Four brackets hang a drone's load tray from its landing legs. Each grips a 20 mm aluminium tube that leans 20° from upright, its top toward the tray; measured from a point on the tube's axis, the level tray's top face lies 21.5 mm lower, and its hole for an M6 screw, put in from below, is 22.4 mm toward the tray's middle. At full thrust each bracket bears a quarter of 610 N downward; it works outdoors, must slide along the leg for fitting and be removable with hand tools, and 6,000 are needed a year.

The tray hangs below, so its 153 N pulls on the M6 screw, and 153 × cos 20° = 143 N tries to slide the bracket down the leg. Grip and a sound nut seat decide the rest.

A split barrel, 26 mm outside and 32 long, surrounds the leg. Two M3 screws across its slit close it, 8 mm above and below the middle, so it grips evenly. The bore is drafted for moulding, and five straight lands give it true contact with the tube.

A cheek 16 mm wide carries a level seat for the tray. The M6 nut slides in from the side over a 4.5 mm floor, and the load presses it on that floor; a melted-in insert would be pulled toward its way out. Glass-filled nylon gives the strength, and side pockets keep the walls even.

The part in build123d (millimetres):

```python
"""Tray clamp."""

from math import copysign, cos, radians, sin, tan
from build123d import *

DRAFT = 1
RIB_DRAFT = 0.6
CLEAR = {2: 2.4, 3: 3.4, 4: 4.5, 5: 5.5, 6: 6.6}  # clearance holes
TRACK = 544
SPLAY = 20
SKID_Z = 19
LEG_D = 20
CLAMP_D = 26
TRAY_PINCH = (-8, 8)
PINCH_X, PINCH_HALF, SLIT = 14.5, 8, 1.5
TRAY_Z, TRAY_T, TRAY_CLAMP_Z, TRAY_CLAMP_HALF, TRAY_SCREW_X = 220.5, 4, 246, 16, 167
NUT_FLOOR = 4.5


def turn(point, angle):
    c, s = cos(radians(angle)), sin(radians(angle))
    return (point[0] * c - point[1] * s, point[0] * s + point[1] * c)


def slope(angle):
    return tan(radians(angle))


def rectangle(x0, x1, y0, y1):
    return [(x0, y0), (x1, y0), (x1, y1), (x0, y1)]


def edges_of(points):
    return list(zip(points, points[1:] + points[:1]))


def anticlockwise(points):
    return points if sum(a[0] * b[1] - a[1] * b[0] for a, b in edges_of(points)) > 0 else points[::-1]


def inset(points, distance):
    """The polygon with each side moved inward."""
    points = anticlockwise(points)
    normals = [Vector(a[1] - b[1], b[0] - a[0]).normalized() for a, b in edges_of(points)]
    moved = [Vector(p) + (m + n) * (distance / (1 + m.dot(n))) for p, m, n in zip(points, normals[-1:] + normals, normals)]
    return [(p.X, p.Y) for p in moved]


def trimmed(points, axis, low, high):
    """What lies of a polygon between two values of x (axis 0) or y (axis 1)."""
    for limit, way in ((low, 1), (high, -1)):
        kept = []
        for a, b in edges_of(points):
            u, v = way * (a[axis] - limit), way * (b[axis] - limit)
            kept += [a] * (u >= 0)
            if u * v < 0:
                kept.append((a[0] + (b[0] - a[0]) * u / (u - v), a[1] + (b[1] - a[1]) * u / (u - v)))
        points = kept
    return points


def outline(points, radius=0, plane=Plane.XY):
    with BuildSketch(plane) as sketch:
        Polygon(*anticlockwise(points), align=None)
        if radius:
            fillet(sketch.vertices(), radius)
    return sketch.sketch


def drafted(shape, z0, z1, draft=DRAFT, radius=0):
    """A polygon or sketch at z0, extruded to z1 with its sides leaning in."""
    sketch = outline(shape, radius) if isinstance(shape, list) else shape
    way = 1 if z1 > z0 else -1
    solid = extrude(sketch, abs(z1 - z0), (0, 0, way), mode=Mode.PRIVATE).solid()
    if draft:
        solid = solid.draft(solid.faces().filter_by(Plane.XY, reverse=True), Plane.XY, way * draft)
    return Pos(0, 0, z0) * solid


def pad(shape, z0, z1, draft=DRAFT, radius=0, plane=Plane.XY, mode=Mode.ADD):
    return add(plane.location * drafted(shape, z0, z1, draft, radius), mode=mode)


def pad_both(shape, half, draft=DRAFT, radius=0, plane=Plane.XY, mode=Mode.ADD):
    """Extruded both ways from a parting line."""
    return add(plane.location * (drafted(shape, 0, half, draft, radius) + drafted(shape, 0, -half, draft, radius)), mode=mode)


def pockets(shapes, z0, z1, draft=RIB_DRAFT, plane=Plane.XY):
    return add([plane.location * drafted(shape, z0, z1, draft) for shape in shapes], mode=Mode.SUBTRACT)


def spun(profile, plane=Plane.XY, mode=Mode.ADD, arc=360):
    """A profile of (radius, height) revolved about the plane's normal."""
    return add(plane.location * revolve(outline(profile, plane=Plane.XZ), Axis.Z, arc, mode=Mode.PRIVATE), mode=mode)


def peg(at, d, z0, z1, draft=0, plane=Plane.XY, mode=Mode.ADD):
    """A round boss of diameter d at z0 that narrows toward z1."""
    return spun([(0, z0), (d / 2, z0), (d / 2 - abs(z1 - z0) * slope(draft), z1), (0, z1)], Plane(plane.location * Pos(*at)), mode)


def hole(at, d, z0, z1, draft=0, plane=Plane.XY):
    return peg(at, d, z0, z1, draft, plane, Mode.SUBTRACT)


def leg_x(z):
    return TRACK / 2 - (z - SKID_Z) * slope(SPLAY)


SLANT = Plane(Rot(0, -SPLAY, 0))  # square to a leg
TRAY_SCREW_OFFSET = TRAY_SCREW_X - leg_x(TRAY_CLAMP_Z)
TRAY_SEAT = TRAY_Z + TRAY_T - TRAY_CLAMP_Z


def pinch_points(stations):
    return [turn((PINCH_X, s), SPLAY) for s in stations]


def pinch_ears(stations):
    """Ears for a screw from -y and an insert from +y, across the slit of a leg clamp."""
    for at in pinch_points(stations):
        for way in (1, -1):
            peg(at, 9, 0, way * PINCH_HALF, DRAFT, Plane.XZ)
        hole(at, CLEAR[3], 0, PINCH_HALF, 0, Plane.XZ)
        hole(at, 4, 0, -PINCH_HALF, 0, Plane.XZ)


def leg_bore(mouth, floor, slit_end):
    """The drafted seat of a 20 mm leg tube, with five straight lands that grip it, and the slit that lets it close."""
    with BuildPart() as bore:
        peg((0, 0), LEG_D + 0.1 + 2 * abs(mouth - floor) * slope(0.55), mouth, floor, 0.55, SLANT)
        for angle in (60, 120, 180, 240, 300):
            spun(rectangle(LEG_D / 2, LEG_D, floor, mouth + copysign(2.5, floor - mouth)), Plane(SLANT.location * Rot(0, 0, angle - 8)), Mode.SUBTRACT, 16)
        half = SLIT / 2 + abs(mouth - slit_end) * slope(RIB_DRAFT)
        pad(rectangle(0, PINCH_X + 8, -half, half), mouth, slit_end, RIB_DRAFT, plane=SLANT)
    return bore.part


def clamp_moulding():
    x, half, floor = TRAY_SCREW_OFFSET, TRAY_CLAMP_HALF, TRAY_SEAT + NUT_FLOOR
    with BuildPart() as clamp:
        cheek = [(x - 8, TRAY_SEAT), (x + 15, TRAY_SEAT), turn((-8, -half + 1), SPLAY), turn((-8, half - 1), SPLAY), (x - 8, 3)]
        pad_both(cheek, 8, DRAFT, plane=Plane.XZ)
        room = inset(cheek, 2.6)
        for way in (1, -1):
            pockets([trimmed(room, 1, floor + 12.2, 99), trimmed(trimmed(room, 1, -99, floor + 10.4), 0, x + 7.5, 99)], way * 8, way * 1.3, DRAFT, Plane.XZ)
            pockets([rectangle(x - 5.25, x + 5.25, floor - 0.1, floor + 10.4)], way * 8, 0, RIB_DRAFT, Plane.XZ)  # a trapped nut in place of an insert
        peg((0, 0), CLAMP_D, -half, half, 0, SLANT)
        pinch_ears(TRAY_PINCH)
        add(leg_bore(half + 1, -half - 1, -half - 1), mode=Mode.SUBTRACT)
    return clamp.part


with BuildPart() as clamp:
    add(clamp_moulding())
    hole((TRAY_SCREW_OFFSET, 0), CLEAR[6], TRAY_SEAT - 1, TRAY_SEAT + NUT_FLOOR + 1)

result = clamp.part
```
